Pairs of short links pass a clamp cylinder's push to a gripper's jaw. Each pair straddles the jaw's 15.9 mm blade at one end and a rod end with a 16 mm wide ball at the other, and turns with hardened 12 mm m6 pins that rotate in the jaw's bush. The rod end's eye has a radius of 16 mm. The blade's edge lies 20 mm beyond its link pin toward the rod end, and the blade leans up to 20° to the links. The cylinder normally pushes with 1.2 kN, but with 4.7 kN if its regulator fails. The product takes 80 links a year.

The pin distance comes from the two things between the pins: 20 mm of blade and 16 mm of eye make 36 mm. At 44 mm there are 8 mm to spare when square, and about 5 mm with the blade leaning 20°.

The links are laser-cut from 9.53 mm S355 with round ends of 13 mm radius. Their holes are reamed to 11.97 mm and grip the pins, so the pins can't creep out and all turning happens in the bush and the ball. A thick plate gives that press fit a long seat.

Load isn't critical. At the worst push each link carries 2.36 kN, which is 18 MPa on the 14 x 9.53 mm left beside a hole. Blackening protects the links without building up in the holes.

The model, in build123d:

```python
"""Jaw link."""

from build123d import *

T10 = 9.53
DOWEL_FIT = 0.03  # both holes are reamed so much under the pins' 12 mm, to grip them
JAW_LINK = 44
JAW_LINK_R = 13
ROD_END_D = 12  # bore in the ball (H7)
JAW_LINK_HOLES = [(0, 0), (0, JAW_LINK)]

with BuildPart() as link:
    with BuildSketch():
        with Locations((0, JAW_LINK / 2)):
            SlotCenterToCenter(JAW_LINK, 2 * JAW_LINK_R, rotation=90)
    extrude(amount=T10)
    with Locations(*JAW_LINK_HOLES):
        Hole((ROD_END_D - DOWEL_FIT) / 2)

result = link.part
```
